Upper housing of a bench-top plate washer, 200 a year. Coordinates: x from the middle, y from the front seam, z from the bench.

- It closes a steel base 247 mm wide, from z = 39 up, back to y = 355. The base's sides lap inside it to z = 52, and fill the rear corners up to z = 122.5, behind a slope that runs from y 300 at z 52 to y 338 at the top.
- A removable shield fills the right front corner, x −6 to 124, y to 39.5. Its front leans back 12 degrees, its top is at z = 126, joined by a 12 mm radius. The cover should continue those faces.
- M3 threads: in both sides of the base at y 80, z 44.5; in its rear panel, whose outer face is at y = 353.8, at x ±80, z 117.5.
- Key panel centred at (−57, 132). From there: key stems (−18.5, 2), (0, 2), (18.5, 2), (18.5, −23), (±12.5, −49), (±12.5, −70); displays 25 x 19 at (−8, 26), 12.6 x 19 at (−13.5, −26); 3 mm lamps at (−20, 46), (−20, 58), (−20, 70). An overlay of 62 x 165 mm is glued over it all and keeps spills out.
- A power supply on the left and a pump on the right need air.
- It must be earthed.

At 200 a year a folded sheet beats any mould, and steel can be earthed. I use 1.2 mm DC01, laser cut, bent and powder coated, with the earth point masked.

Front and top are one run of sheet with a bend of 12 mm outside radius between them, so they continue the shield. The right front corner is cut away with 0.5 mm of gap round the shield. The sides hang 0.3 mm outside the base. A 14 mm lip turns down at the rear for two of the four screws; all four holes are 4 mm for M3, to take up bending scatter.

Each side has 27 slots, 36 x 3 mm, in three columns. That opens about 2,860 mm² a side, and 3 mm keeps fingers out.

The panel openings are 0.5 mm larger all round than displays and lamps, and 9 mm for the key stems. Six small holes take clinched standoffs, so the panel board hangs from the cover without screws showing on top.

The part in CadQuery (millimetres):

```python
"""Cover."""

import math
import cadquery as cq

M3_CLINCH = 4.2
M3_LOOSE = 4  # takes up the scatter of bent sheet


def row(count, pitch, middle=0):
    return [middle + (k - (count - 1) / 2) * pitch for k in range(count)]


WIDTH, DEPTH, HEIGHT = 250, 355, 126
SEAM = 39
LEAN = math.radians(12)
NOSE_R = 12
T, R = 1.2, 1.2  # sheet, and inside radius of its bends
BEND, GAP = T + R, 0.4
SIDE = WIDTH / 2
LIP = 14  # return flanges
SKIRT_Y = 308  # where the cover's side starts to rise to the rear corner
NOSE_RUN = NOSE_R * math.tan(math.radians(45) - LEAN / 2)
NOSE_Y = (HEIGHT - SEAM) * math.tan(LEAN) + NOSE_RUN
TRAY_X, BAY_Y = 59, 40
SHIELD_W = 130
BAY_X = TRAY_X - SHIELD_W / 2
VENT_L, VENT_W, VENT_PITCH, VENT_COUNT, VENT_AT = 36, 3, (45, 7), (3, 9), (233, 87.5)
SIDE_HOLE = (80, 44.5)  # y, z
LIP_HOLES = [(x, HEIGHT - 8.5) for x in (-80, 80)]  # x, z
PANEL_X = -57
PANEL_Y = 132
PANEL_W = 62
LAMP_D = 3
KEY_HOLE = 9
KEYS = [(x, 2, 15) for x in row(3, 18.5)] + [(18.5, -23, 15)] + [(x, y, 18) for y in (-49, -70) for x in (-12.5, 12.5)]  # x, y, width
DISPLAYS = [(-8, 26, 25), (-13.5, -26, 12.6)]
DISPLAY_L = 19
LAMPS = [(-20, y) for y in row(3, 12, 58)]
PANEL_EDGES = (-PANEL_W / 2, 22.5)  # the panel board's left and right edges, from the panel's centre
PANEL_SCREWS = [(x, y) for y in (-60, -11, 76) for x in (PANEL_EDGES[0] + 5, PANEL_EDGES[1] - 4)]
EARTH_STUD_D, EARTH_STUD = 4, (312, 110)  # for an M4 earth stud in the left side; y, z


def nose_start(inset=0.0):
    """y, z where the leaning front runs into the round nose, on a face that lies inset behind it."""
    radius = NOSE_R - inset
    return NOSE_Y - radius * math.cos(LEAN), HEIGHT - NOSE_R + radius * math.sin(LEAN)


brow, end = HEIGHT - BEND - T, DEPTH - BEND - T
front_foot = (T * math.cos(LEAN), SEAM - T * math.sin(LEAN))

# front, top and rear flange in one bent sheet
cover = (
    cq.Workplane("YZ", origin=(-SIDE + BEND, 0, 0))
    .moveTo(0, SEAM)
    .lineTo(*nose_start())
    .tangentArcPoint((NOSE_Y, HEIGHT), relative=False)
    .lineTo(DEPTH - BEND, HEIGHT)
    .tangentArcPoint((DEPTH, HEIGHT - BEND), relative=False)
    .lineTo(DEPTH, HEIGHT - LIP)
    .lineTo(DEPTH - T, HEIGHT - LIP)
    .lineTo(DEPTH - T, HEIGHT - BEND)
    .tangentArcPoint((DEPTH - BEND, HEIGHT - T), relative=False)
    .lineTo(NOSE_Y, HEIGHT - T)
    .tangentArcPoint(nose_start(T), relative=False)
    .lineTo(*front_foot)
    .close()
    .extrude(2 * (SIDE - BEND))
)

# the front and nose reach out to the left side
nose_end = (
    cq.Workplane("YZ", origin=(-SIDE, 0, 0))
    .moveTo(0, SEAM)
    .lineTo(*nose_start())
    .tangentArcPoint((NOSE_Y, HEIGHT), relative=False)
    .lineTo(NOSE_Y + 0.5, HEIGHT)
    .lineTo(NOSE_Y + 0.5, HEIGHT - T)
    .lineTo(NOSE_Y, HEIGHT - T)
    .tangentArcPoint(nose_start(T), relative=False)
    .lineTo(*front_foot)
    .close()
    .extrude(BEND)
)
bay = cq.Workplane("XY", origin=(BAY_X - 0.5, -1, 0)).box(
    SIDE - BAY_X + 0.5, BAY_Y + 1, HEIGHT + 1, centered=False
)
cover = cover.union(nose_end).cut(bay)

# side plates
inset = T + GAP
crest_y = NOSE_Y - math.sqrt((NOSE_R - inset) ** 2 - (brow - HEIGHT + NOSE_R) ** 2)
left = (
    cq.Workplane("YZ", origin=(-SIDE, 0, 0))
    .moveTo(inset / math.cos(LEAN), SEAM)
    .lineTo(*nose_start(inset))
    .tangentArcPoint((crest_y, brow), relative=False)
    .lineTo(end, brow)
    .lineTo(end, brow - 1)
    .lineTo(SKIRT_Y, SEAM)
    .close()
    .extrude(T)
)
right = (
    cq.Workplane("YZ", origin=(SIDE - T, 0, 0))
    .polyline([(BAY_Y, SEAM), (SKIRT_Y, SEAM), (end, brow - 1), (end, brow), (BAY_Y, brow)])
    .close()
    .extrude(T)
)
cover = cover.union(left).union(right)

# bends between the top and the sides
for s, start in ((-1, NOSE_Y + 2), (1, BAY_Y)):
    bend = (
        cq.Workplane("XZ", origin=(0, start, 0))
        .moveTo(s * SIDE, brow - 1)
        .lineTo(s * SIDE, HEIGHT - BEND)
        .tangentArcPoint((s * (SIDE - BEND), HEIGHT), relative=False)
        .lineTo(s * (SIDE - 5), HEIGHT)
        .lineTo(s * (SIDE - 5), HEIGHT - T)
        .lineTo(s * (SIDE - BEND), HEIGHT - T)
        .tangentArcPoint((s * (SIDE - T), HEIGHT - BEND), relative=False)
        .lineTo(s * (SIDE - T), brow - 1)
        .close()
        .extrude(start - end)
    )
    cover = cover.union(bend)

# vents and screw holes through both sides; those on the left cool the supply
vents = (
    cq.Workplane("YZ")
    .center(*VENT_AT)
    .rarray(*VENT_PITCH, *VENT_COUNT)
    .slot2D(VENT_L, VENT_W)
    .extrude(SIDE, both=True)
)
side_holes = cq.Workplane("YZ").center(*SIDE_HOLE).circle(M3_LOOSE / 2).extrude(SIDE, both=True)
cover = cover.cut(vents).cut(side_holes)

# panel
for x, y, w in DISPLAYS:
    window = (
        cq.Workplane("XY", origin=(PANEL_X + x, PANEL_Y + y, HEIGHT))
        .rect(w + 1, DISPLAY_L + 1)
        .extrude(-T)
    )
    cover = cover.cut(window)
cover = (
    cover.copyWorkplane(cq.Workplane("XY", origin=(PANEL_X, PANEL_Y, HEIGHT)))
    .pushPoints([(x, y) for x, y, _ in KEYS])
    .hole(KEY_HOLE, T)
    .pushPoints(LAMPS)
    .hole(LAMP_D + 1, T)
    .pushPoints(PANEL_SCREWS)
    .hole(M3_CLINCH, T)
)

# earth stud and rear flange
stud_hole = (
    cq.Workplane("YZ", origin=(-SIDE, 0, 0))
    .center(*EARTH_STUD)
    .circle(EARTH_STUD_D / 2)
    .extrude(T)
)
lip_holes = (
    cq.Workplane("XZ", origin=(0, DEPTH, 0))
    .pushPoints(LIP_HOLES)
    .circle(M3_LOOSE / 2)
    .extrude(T)
)
result = cover.cut(stud_hole).cut(lip_holes)
```
